At the outer end of each wheel axle, one M12 bolt draws the wheel hub onto a tapered seat. It pulls with about 30 kN. The axle's end lies 2 mm inside the hub's end face, so the bolt needs something to pull against that reaches over the gap. The hub's end face is a ring, 28 mm inside and 48 mm outside, cut on one side by a keyway that reaches 19.3 mm from the axis. The bolt head is 18 mm across its flats. Nothing limits the length outward, within reason. The place is under muddy water for hours, and the bolt comes out when a hub is serviced. Make it for 600 a year.

A thick flat ring is enough: 46 mm outside, 13 mm bore, 8 mm thick. It stays 1 mm inside the hub's edge all round and covers the end of the keyway, so the key cannot work out.

Thickness is what matters. The head presses at a mean radius of about 8 mm and the hub's face begins at 14 mm, so the ring bends over that step. Across its diameter the moment is roughly 30 kN × 6 mm / π = 57 N m. On a section of 33 × 8 mm this gives about 163 MPa on average, below the 210 MPa yield of 304. The stress crowds toward the bore, where it would be at least twice that, so the bore's edge yields a little when the bolt is first tightened. The ring as a whole gives way only at about 1.5 times the bolt's pull, so 8 mm holds. A 3 mm washer would see seven times the stress and would dish, letting the taper go slack.

I cut it by laser from 304 plate, tumble the edges and passivate it. Paint would creep under the bolt and lose preload, and bare carbon steel would rust there.

The model, in FreeCAD:

```python
"""Axle washer."""

import FreeCAD as App
import Part
from FreeCAD import Vector

CLEAR = {3: 3.4, 4: 4.5, 5: 5.5, 6: 6.6, 8: 9, 10: 11, 12: 13}
AXLE_WASHER = (46, 8)


def ring(bore, d, z0, z1):
    base = Vector(0, 0, z0)
    outside = Part.makeCylinder(d / 2, z1 - z0, base)
    inside = Part.makeCylinder(bore / 2, z1 - z0, base)
    return outside.cut(inside)


result = ring(CLEAR[12], AXLE_WASHER[0], 0, AXLE_WASHER[1])
Part.show(result)
```
